A telescopic support is locked by M8 × 16 screws that pass through 3 mm of outer tube and 4 mm of inner tube, and something inside the inner tube must hold their threads. That tube is 80 × 40 mm outside and 72 × 32 mm inside, with 4 mm inner corner radii, and the screws enter the middle of a 40 mm side. They sit 50, 250, 350 and 450 mm from the tube's inner end. The inner tube has 9 mm holes for them every 100 mm, from 50 to 450 mm. The support must also lock when drawn out by 100 or 200 mm. A sideways knock loads it with 1.3 kN m. Once closed, the tube can be reached only at its ends. We need 240 a year.

A 4 mm tube wall gives an M8 screw about three turns of thread, and loose nuts couldn't be held inside a closed tube. One tapped bar solves both.

It is S235 flat bar, 20 × 10 mm, sawn to 480 mm. At 20 mm it lies on the flat between the tube's corner radii, which is 24 mm wide. The screws reach 16 − 7 = 9 mm into its 10 mm.

Five M8 threads stand 100 mm apart, from 50 to 450 mm. Four serve the normal position. Drawn out by 100 or 200 mm, three of them still meet screws.

Those three span only 200 mm, so 1.3 kN m is about 6.5 kN per screw, which an M8 bears easily. The bar lies flush with the tube's inner end, where it can be reached and welded. It is tapped in a jig, so that its pitch matches the tubes.

CAD program (OpenSCAD, mm):

```openscad
// Slide bar.

$fn = 96;

LEAD_IN = 0.5;

SLIDE_FROM = 650;
SLIDE_BAR = [10, 20, 480];
SLIDE_HOLES = [700 : 100 : 1100];  // the holes are measured along the same axis as SLIDE_FROM, where the tube's inner end lies
SLIDE_THREAD = 8;

// Cuts the holes; threads are plain, at their major diameter.
module slide_bar_holes() {
    for (x = SLIDE_HOLES)
        translate([0, 0, x - SLIDE_FROM])
            rotate([0, 90, 0])
                cylinder(d = SLIDE_THREAD, h = SLIDE_BAR[0] + 2 * LEAD_IN, center = true);
}

// Lies inside the slide and holds its threads.
module slide_bar() {
    difference() {
        translate([-SLIDE_BAR[0] / 2, -SLIDE_BAR[1] / 2, 0])
            cube(SLIDE_BAR);
        slide_bar_holes();
    }
}

slide_bar();
```
